House six brass terminals of a 480 V reactor in one block, 20,000 a year. Wires come in from above, coil leads from below, and a screwdriver from the front.

- Each brass piece is 22 mm high and 9 mm wide. It reaches 10 mm forward of the axis of its vertical wire bore and 6.7 mm back, to a ridge that rises over the last 2.2 mm. The bore is 7.2 mm wide, countersunk to 8.4 mm at both ends.
- Its two 7 mm screws are 5.5 mm above and below its middle. The upper one is 12 mm long, goes in with the brass and backs out until its outer end is 15.8 mm forward of the bore's axis. It must not fall out. The lower one is added later from the front and stands 2.4 mm proud of the brass.
- The block sits on an earthed steel plate 23 mm high, with M3 threads 64 mm apart for 30 mm screws.
- Nuts either side leave 102 mm of width. A coil starts 16 mm below the plate's centre.

Loads are 2.3 N·m a screw and 135 N upward on a wire. Keep 5.5 mm between live and earthed metal.

Flame-retardant glass-filled nylon, injection moulded, insulates and takes the screw torque. Six poles at 16 mm make a block 94.4 mm wide and 31 mm high, which clears the nuts and the coil.

Each pole is cored from below. The brass slides up to a ledge, so a pull on the wire presses it against 4.3 mm of plastic. Above the ledge, a funnel guides the wire in. The lower screw's end stands in its 7.4 mm hole and keeps the brass from dropping.

In each upper hole two lugs leave 5.7 mm, too little for the 7 mm screw but enough for a screwdriver. A channel cored from below frees their backs.

Slits from front and back keep the walls between poles near 2 mm and lengthen the surface path. They stop around the M3 screws' seats. From a backed-out screw to an M3 head is about 8 mm. Ribs on the back straddle the plate.

The part in CadQuery (millimetres):

```python
"""Terminal housing."""

from math import radians, tan
import cadquery as cq

DRAFT, PIN_DRAFT = 0.5, 1  # degrees
SLOPE = tan(radians(DRAFT))
CARRIER_H = 23
BLOCK_W, BLOCK_H, BLOCK_D = 94.4, 31, 29
POLES, POLE_PITCH = 6, 16
SEAM_W, SEAM_H, SEAM_DEPTH, SEAM_STEP, POLE_R = 2.6, 26, 12, 1.5, 2
BACK_SLIT_DEPTH, TOP_WALL = 15, 2.5
FIX_HOLE, FIX_BORE, FIX_BORE_DEPTH = 3.3, 7, 2.8
RIB_W, RIB_H, RIB_PLAY = 1.8, 1.8, 0.3
CLAMP_Z, CLAMP_HOLE = 5.5, 7.4
LUG_W, LUG_H, LUG_DEPTH, CHANNEL_W = 2.8, 0.85, 1, 3  # two lugs in each upper hole keep its screw captive
ENTRY = (9.8, 7.3, 5.5, 3.4)  # width, front, ridge and roof, about the wire's bore
ENTRY_CHAMFER, ENTRY_R = 0.7, 0.5
THROAT, THROAT_R = (8.8, 4.3, 5.3, 3.1), 3  # the entry narrows to the insert's countersink
INSERT_L = 22
INSERT_FRONT = 10
INSERT_PLAY = 0.15
WIRE_BORE = 7.2
INSERT = (9, INSERT_FRONT, 6.7, 2.2)  # width, front, ridge and roof
LEDGE_Z = INSERT_L / 2 + INSERT_PLAY
WIRE_Y = -9.3
CLAMP_L = 12
CLAMP_TRAVEL = WIRE_BORE + 0.2
CHANNEL_FRONT = CLAMP_L + CLAMP_TRAVEL - WIRE_BORE / 2


def five_sides(width, front, ridge, roof, play=0):
    """The section of insert, pocket and wire entry, about the wire's bore."""
    x, front, ridge = width / 2 + play, -front - play, ridge + play
    return [(-x, front), (x, front), (x, ridge - roof), (0, ridge), (-x, ridge - roof)]


def at_each(points, shape):
    """Copies of a shape at the points of a workplane."""
    return points.eachpoint(lambda loc: shape.moved(loc), True)


def wire_entries():
    """A funnel in the top of each pole."""
    mouth = BLOCK_H / 2
    levels = []
    for z, section, play, corner in ((LEDGE_Z, THROAT, 0, THROAT_R), (mouth - ENTRY_CHAMFER, ENTRY, INSERT_PLAY, ENTRY_R),
                                     (mouth, ENTRY, ENTRY_CHAMFER + INSERT_PLAY, ENTRY_R)):
        level = cq.Wire.makePolygon([cq.Vector(x, y, z) for x, y in five_sides(*section, play)], close=True)
        levels.append(level.fillet(corner, level.Vertices()))
    entry = cq.Solid.makeLoft(levels, True)
    return at_each(cq.Workplane("XY", origin=(0, WIRE_Y, 0)).rarray(POLE_PITCH, 1, POLES, 1), entry)


def insert_pockets():
    """Each pole is cored from below: a pocket for the insert, and before it a channel that frees the backs of the lugs"""
    pocket_h, channel_h = LEDGE_Z + BLOCK_H / 2, BLOCK_H - TOP_WALL
    channel = (
        cq.Workplane("XY", origin=(0, -(INSERT_FRONT + CHANNEL_FRONT) / 2, -BLOCK_H / 2))
        .rect(CHANNEL_W + 2 * channel_h * SLOPE, CHANNEL_FRONT - INSERT_FRONT + 2 * channel_h * SLOPE)
        .extrude(channel_h, taper=DRAFT)
    )
    pocket = (
        cq.Workplane("XY", origin=(0, 0, -BLOCK_H / 2))
        .polyline(five_sides(*INSERT, INSERT_PLAY))
        .close()
        .offset2D(pocket_h * SLOPE, "intersection")
        .extrude(pocket_h, taper=DRAFT)
        .union(channel)
    )
    return at_each(cq.Workplane("XY", origin=(0, WIRE_Y, 0)).rarray(POLE_PITCH, 1, POLES, 1), pocket.val())


def core_pin(d, depth, draft):
    """A moulded hole that narrows from d at its mouth."""
    return cq.Solid.makeCone(d / 2 - depth * tan(radians(draft)), d / 2, depth, cq.Vector(0, 0, -depth), cq.Vector(0, 0, 1))


def fixing_pin():
    """Half of a fixing hole: two pins meet in the block's middle."""
    return core_pin(FIX_HOLE + BLOCK_D * SLOPE, BLOCK_D / 2, DRAFT)


def back_cores():
    """Slits between the poles keep the walls even"""
    back = cq.Workplane(cq.Plane(origin=(0, 0, 0), xDir=(1, 0, 0), normal=(0, 1, 0)))
    pins = at_each(back.rarray(POLE_PITCH, 1, POLES + 1, 1), fixing_pin())
    return (
        cq.Workplane("XZ", origin=(0, RIB_H, 0))
        .rarray(POLE_PITCH, (CARRIER_H + FIX_BORE) / 2, POLES - 1, 2)
        .rect(SEAM_W, (CARRIER_H - FIX_BORE) / 2)
        .extrude(RIB_H + BACK_SLIT_DEPTH, taper=DRAFT)
        .union(pins)
    )


def front(depth=0):
    """A workplane that faces the front, at a depth below the poles' faces."""
    return cq.Workplane("XZ", origin=(0, depth - BLOCK_D, 0))


counterbore, fixing_hole = core_pin(FIX_BORE, FIX_BORE_DEPTH, PIN_DRAFT), fixing_pin()
driver_hole = core_pin(CLAMP_HOLE, BLOCK_D + WIRE_Y - INSERT_FRONT, DRAFT)

housing = cq.Workplane("XZ").rect(BLOCK_W, BLOCK_H).extrude(BLOCK_D - SEAM_STEP, taper=DRAFT)

# A raised face for each pole
shrink = 2 * (BLOCK_D - SEAM_STEP) * SLOPE
housing = housing.union(
    front(SEAM_STEP)
    .rarray(POLE_PITCH, 1, POLES, 1)
    .rect(POLE_PITCH - SEAM_W, BLOCK_H - shrink)
    .extrude(SEAM_STEP)
    .edges("|Y")
    .fillet(POLE_R)
)

# Slits between the poles lengthen the creepage; the screws' seats stay solid
housing = housing.cut(
    front(SEAM_STEP)
    .rarray(POLE_PITCH, (SEAM_H + FIX_BORE) / 2, POLES - 1, 2)
    .rect(SEAM_W, (SEAM_H - FIX_BORE) / 2)
    .extrude(SEAM_STEP - SEAM_DEPTH, taper=DRAFT)
)
housing = housing.cut(
    front(SEAM_STEP)
    .rarray(POLE_PITCH, 1, POLES - 1, 1)
    .rect(SEAM_W, FIX_BORE)
    .extrude(SEAM_STEP - FIX_BORE_DEPTH)
)

# Ribs on the back straddle the carrier
housing = housing.union(
    cq.Workplane("XZ")
    .rarray(1, CARRIER_H + RIB_W + RIB_PLAY, 1, 2)
    .rect(BLOCK_W, RIB_W)
    .extrude(-RIB_H)
)

# Fixing holes, with part of one in each end face; screwdriver holes and their lugs; wire entries and pockets
for pin in (counterbore, fixing_hole):
    housing = housing.cut(at_each(front().rarray(POLE_PITCH, 1, POLES + 1, 1), pin))
housing = housing.cut(at_each(front().rarray(POLE_PITCH, 2 * CLAMP_Z, POLES, 2), driver_hole))
housing = housing.union(
    front(LUG_DEPTH)
    .center(0, CLAMP_Z)
    .rarray(POLE_PITCH, CLAMP_HOLE, POLES, 2)
    .rect(LUG_W, 2 * LUG_H)
    .extrude(LUG_DEPTH + CHANNEL_FRONT - BLOCK_D - WIRE_Y)
)
housing = housing.cut(back_cores()).cut(wire_entries()).cut(insert_pockets())

result = housing
```
